I need the piece that stands between the battery and the drive gear of a small AGV. It holds up the rear edge of the electronics tray and stops the battery from sliding forward.

Datum: the steel floor plate's upper face, the vehicle's centreline, and the battery's front face. The battery is 184 wide, 146 high and 7 kg; stay 1 mm ahead of it. The tray's underside is 95 mm up, and its two M5 screws come down from above at 58 mm each side of the centreline, 15 mm ahead of the battery. Reckon with 70 N forward from the battery in a hard stop, and 3 kg of tray load.

Gearboxes swing just ahead: stay within 25 mm of the battery face above a height of 80 mm, and within 20 mm below it. Indoors, dry. The piece is joined to the floor plate for good. 200 a year.

One bent sheet does both jobs: an upright wall for the battery and a flange on top for the tray. I take 3.04 mm S235, laser-cut with a single bend, because it welds straight to the steel floor.

The wall is 160 mm wide. The flange reaches 22 mm forward with its upper face at 95 mm, so it ends 23 mm ahead of the battery and clears the gearboxes. Its two 7 mm holes take M5 weld nuts from below. They lie close to the bend, so they are drilled after bending.

Two windows of 48 x 56 mm take out 0.12 kg. They leave 64 mm of wall. With the battery's 70 N at the very top, the section where the windows reach their full width sees 70 x 65.5 / 98.6 = 47 MPa, well under the steel's 235 MPa.

The part in CadQuery (millimetres):

```python
"""Bulkhead. y = 0 is the wall's rear face, 1 ahead of the battery's front face; z = 0 is the floor plate's upper face.
BULKHEAD_Y and TRAY_REAR_SCREWS count from the middle of the vehicle."""

import cadquery as cq

BOTH = (1, -1)
PLATE = 3.04
BULKHEAD_Y, BULKHEAD_W, BULKHEAD_LIP, TRAY_POST = -56, 160, 22, 95
WELD_NUT = {5: (10, 4, 7), 6: (11, 5, 8), 8: (14, 6.5, 10.5)}  # DIN 929: flats, height, hole in the sheet
TRAY_REAR_SCREWS = [(s * 58, -42) for s in BOTH]

# the bent sheet; the inside radius is one thickness
bulkhead = (
    cq.Workplane("YZ")
    .polyline([
        (0, 0),
        (PLATE, 0),
        (PLATE, TRAY_POST - PLATE),
        (BULKHEAD_LIP, TRAY_POST - PLATE),
        (BULKHEAD_LIP, TRAY_POST),
        (0, TRAY_POST),
    ])
    .close()
    .extrude(BULKHEAD_W / 2, both=True)
    .edges(cq.selectors.NearestToPointSelector((0, PLATE, TRAY_POST - PLATE)))
    .fillet(PLATE)
    .edges("|X and <Y and >Z")
    .fillet(2 * PLATE)
)

windows = (
    cq.Workplane("XZ", origin=(0, 0, TRAY_POST / 2))
    .rarray(BULKHEAD_W / 2 - 8, 1, 2, 1)
    .rect(48, 56)
    .extrude(-PLATE)
    .edges("|Y")
    .fillet(10)
)

bulkhead = (
    bulkhead.cut(windows)
    .faces(">Z")
    .workplane(origin=(0, 0, TRAY_POST))
    .pushPoints([(x, y - BULKHEAD_Y) for x, y in TRAY_REAR_SCREWS])
    .hole(WELD_NUT[5][2])
)

result = bulkhead
```
